- Closes the rear of a 16 mm air cylinder and carries the piston's rear stop. One per gripper, 1,000 a year.
- Datum: the cap's outer face, z into the cylinder.
- Cylinder: mouth 19 mm to a shoulder at z 1.5, then a 17 mm seat to z 9.
- Held from outside by a DIN 472 ring 19 x 1, bearing on z 0. Nothing may stand outside that face.
- Seal: O-ring 14.5 x 1.5, in the 17 mm seat.
- Stop: urethane washer 6 x 11 x 1.5, its working face at z 9.
- Air enters through a 1.5 mm hole in the seat's wall, centred at z 7.5, and must reach the piston.
- Pressure 0.6 MPa, proof 0.9: 204 N on the cap.
- A fitter must be able to draw it out with common tools once the ring is off.

The cap is round throughout, so it is turned from 6061-T6 bar and anodised. An 18.92 mm flange, 1.3 mm thick, lies between retaining ring and shoulder with 0.2 mm to spare.

The plug behind it is 16.92 mm across. Its O-ring groove has a 14.6 mm floor, which leaves 1.2 mm for the 1.5 mm cord, a squeeze of 20%. The groove is 2 mm wide.

The full-width plug stops at z 6.5, short of the air hole's edge at 6.75. From there a 12 mm nose carries the washer, and air flows round it through a gap 2.5 mm wide. A 5.8 mm spigot, 1.2 mm high, centres the washer while it is glued and stays 0.3 mm below its working face.

Nothing on the flush outer face offers a grip, so it has a blind M3 thread, 4 mm deep. Any M3 screw draws the cap out, and the blind end keeps the chamber tight.

The part in build123d (millimetres):

```python
"""Rear cap."""

from math import radians, tan
from build123d import *

LEAD_IN = 0.3  # chamfer on bores and shaft ends
SEAL_ANGLE = 20
DRILL_POINT = 118
PITCH = {3: 0.5, 4: 0.7, 5: 0.8}  # ISO metric coarse threads
THREAD_MOUTH = 0.1  # countersink beyond a thread's major radius
TAP_RUN_OUT = 1.8  # pitches drilled past a blind thread
COATED_PLAY = 0.08
BORE_LEAD_IN = 0.5
MOUTH_D = 19
CAP_SEAT_D = 17
SCREW_THREAD = 3
CAP_L, CAP_NOSE_D, CAP_NOSE_L, CAP_SPIGOT_D, CAP_SPIGOT_L, CAP_EDGE = 6.5, 12, 1, 5.8, 1.2, 0.2
CAP_FLANGE_T, CAP_GROOVE_Z, CAP_GROOVE_D, CAP_GROOVE_W = 1.3, 3.1, 14.6, 2
PULLER_DEPTH = 4  # blind M3 thread, by which a screw draws the cap out
SEAL_LEAD, BORE_LEAD = (step / tan(radians(SEAL_ANGLE)) for step in (LEAD_IN, BORE_LEAD_IN))
ON_BASE = (Align.CENTER, Align.CENTER, Align.MIN)


def point_length(d):
    return d / 2 / tan(radians(DRILL_POINT / 2))


def turned(*profile):
    """A solid of revolution about z, from (diameter, z) corners."""
    with BuildPart() as solid:
        with BuildSketch(Plane.XZ):
            with BuildLine():
                Polyline(*[(d / 2, z) for d, z in profile], close=True)
            make_face()
        revolve(axis=Axis.Z)
    return solid.part


def blind_hole(d, depth, drill, drilled, mouth):
    """The room of a hole under z = 0: countersunk mouth, finished length, and the drill's run-out and point."""
    return turned((0, 0), (d + 2 * mouth, 0), (d, -mouth), (d, -depth), (drill, -depth), (drill, -drilled), (0, -drilled - point_length(drill)))


def tap_drill(thread, depth):
    """Diameter and depth of the hole under a blind thread."""
    return thread - PITCH[thread], round(depth + TAP_RUN_OUT * PITCH[thread], 1)


def tapped_hole(thread, depth):
    return blind_hole(thread, depth, *tap_drill(thread, depth), THREAD_MOUTH)


flange, d, nose = MOUTH_D - COATED_PLAY, CAP_SEAT_D - COATED_PLAY, CAP_L + CAP_NOSE_L
blank = turned((0, 0), (flange - 2 * CAP_EDGE, 0), (flange, CAP_EDGE), (flange, CAP_FLANGE_T - LEAD_IN), (flange - 2 * LEAD_IN, CAP_FLANGE_T),
               (d, CAP_FLANGE_T), (d, CAP_L - SEAL_LEAD), (d - 2 * LEAD_IN, CAP_L), (0, CAP_L))
puller = tapped_hole(SCREW_THREAD, PULLER_DEPTH)
with BuildPart() as cap:
    # The flange lies between the retaining ring and the mouth's shoulder
    add(blank)
    with BuildSketch(Plane.XY.offset(CAP_GROOVE_Z)):
        Circle(CAP_SEAT_D / 2)
        Circle(CAP_GROOVE_D / 2, mode=Mode.SUBTRACT)
    extrude(amount=CAP_GROOVE_W, mode=Mode.SUBTRACT)
    # The nose leaves the opening port clear, and its spigot centres the bumper
    for diameter, height in ((CAP_NOSE_D, nose), (CAP_SPIGOT_D, nose + CAP_SPIGOT_L)):
        Cylinder(diameter / 2, height, align=ON_BASE)
        chamfer(cap.edges().group_by(Axis.Z)[-1], LEAD_IN)
    with Locations(Plane((0, 0, 0), z_dir=(0, 0, -1))):
        add(puller, mode=Mode.SUBTRACT)

result = cap.part
```
